A hydropneumatic strut balances the weight of a robot's arm by pulling. Its rod links the piston to the eye at the arm.

Datum: the eye's pin centre, measured along the rod. The eye's end face is at 75 mm, with an M24x2 thread 32 mm deep. The piston's front face is at 418 mm, with a blind M24x2 thread 27 mm deep. Between them the rod runs through a 32 mm seal with guide ring and a 32 mm wiper, over a stroke of 215 mm.

The pull varies between 25 and 41 kN in every cycle, about every six seconds. If the oil overheats, a disc bursts at 290 bar, when the rod carries 67 kN. A bellows covers the rod, but some dust and damp get in. We build 400 struts a year.

The seals set the 32 mm diameter, and the load only ever pulls, so buckling plays no part. What counts is the smallest section and the running surface.

I turn the rod from tempered 42CrMo4 against the tailstock, 396 mm long, with a thread at each end. The running length is ground and hard chromed 20 µm thick, against dust and rust. The threads are masked from the chrome.

The M24x2 ends are 29 mm long at the eye and 24 mm at the piston. Both stay short of the bottom of their holes, so the rod tightens on its shoulders. An undercut of 21 mm diameter beside each shoulder lets the thread run out. It is also the weakest place: with 346 mm², 41 kN gives 118 MPa, and 67 kN gives 194 MPa. In a sharp corner, a pull that swings by 16 kN, or 46 MPa, in every cycle could start a crack, so both corners of each undercut's root have a radius of 1 mm. At the shoulder it ends at 23 mm diameter, inside the usual countersink of a threaded M24 hole.

At the eye's end, a taper behind the shoulder leads the rod into its seals without cutting them.

The model, in build123d:

```python
"""Piston rod."""

from build123d import *

ROD_D, ROD_THREAD, PISTON_L, PISTON_BACK = 32, 24, 40, 458  # the piston's back lies so far from the centre of the eye's pin
EYE_SHANK = 75


def turned(profile, at=Location(), blends=()):
    """A solid of revolution about Z from (radius, z) corners; blends are (corner, radius)."""
    with BuildPart() as part:
        with BuildSketch(Plane.XZ) as outline:
            Polygon(*profile, align=None)
            for corner, radius in blends:
                fillet(outline.vertices().sort_by_distance((*profile[corner], 0))[0], radius)
        revolve(axis=Axis.Z)
    return part.part.moved(at)


def sleeve(outer, inner, z0, z1, at=Location(), blends=()):
    return turned([(inner / 2, z0), (outer / 2, z0), (outer / 2, z1), (inner / 2, z1)], at, blends)


def lathe_piece(outside, bore=()):
    with BuildPart() as piece:
        with BuildSketch(Plane.XZ):
            Polygon(*outside, *(bore[::-1] or [(0, outside[-1][1]), (0, outside[0][1])]), align=None)
        revolve(axis=Axis.Z)
    return piece.part


def undercut(z0, z1):
    """Outside, root and both flanks of the undercut of an M24x2 stud, to DIN 76."""
    return ROD_D + 2, ROD_THREAD - 3, z0, z1


STUD_L = 29
UNDERCUT_W = 4.5
UNDERCUT_RADII = [(0, 1), (3, 1)]  # 1 mm at both corners of the root, against cracks
EYE_STUD = [(ROD_THREAD / 2 - 1.5, EYE_SHANK - STUD_L), (ROD_THREAD / 2, EYE_SHANK - STUD_L + 1.5), (ROD_THREAD / 2, EYE_SHANK)]
EYE_UNDERCUT = undercut(EYE_SHANK - UNDERCUT_W, EYE_SHANK)
PISTON_FRONT = PISTON_BACK - PISTON_L
PISTON_STUD_L = 24
ROD_PROFILE = [*EYE_STUD, (ROD_D / 2 - 1, EYE_SHANK), (ROD_D / 2, EYE_SHANK + 3), (ROD_D / 2, PISTON_FRONT), (ROD_THREAD / 2, PISTON_FRONT),
               (ROD_THREAD / 2, PISTON_FRONT + PISTON_STUD_L - 1.5), (ROD_THREAD / 2 - 1.5, PISTON_FRONT + PISTON_STUD_L)]
PISTON_UNDERCUT = undercut(PISTON_FRONT, PISTON_FRONT + UNDERCUT_W)

with BuildPart() as rod:
    add(lathe_piece(ROD_PROFILE))
    add([sleeve(*groove, blends=UNDERCUT_RADII) for groove in (EYE_UNDERCUT, PISTON_UNDERCUT)], mode=Mode.SUBTRACT)

result = rod.part
```
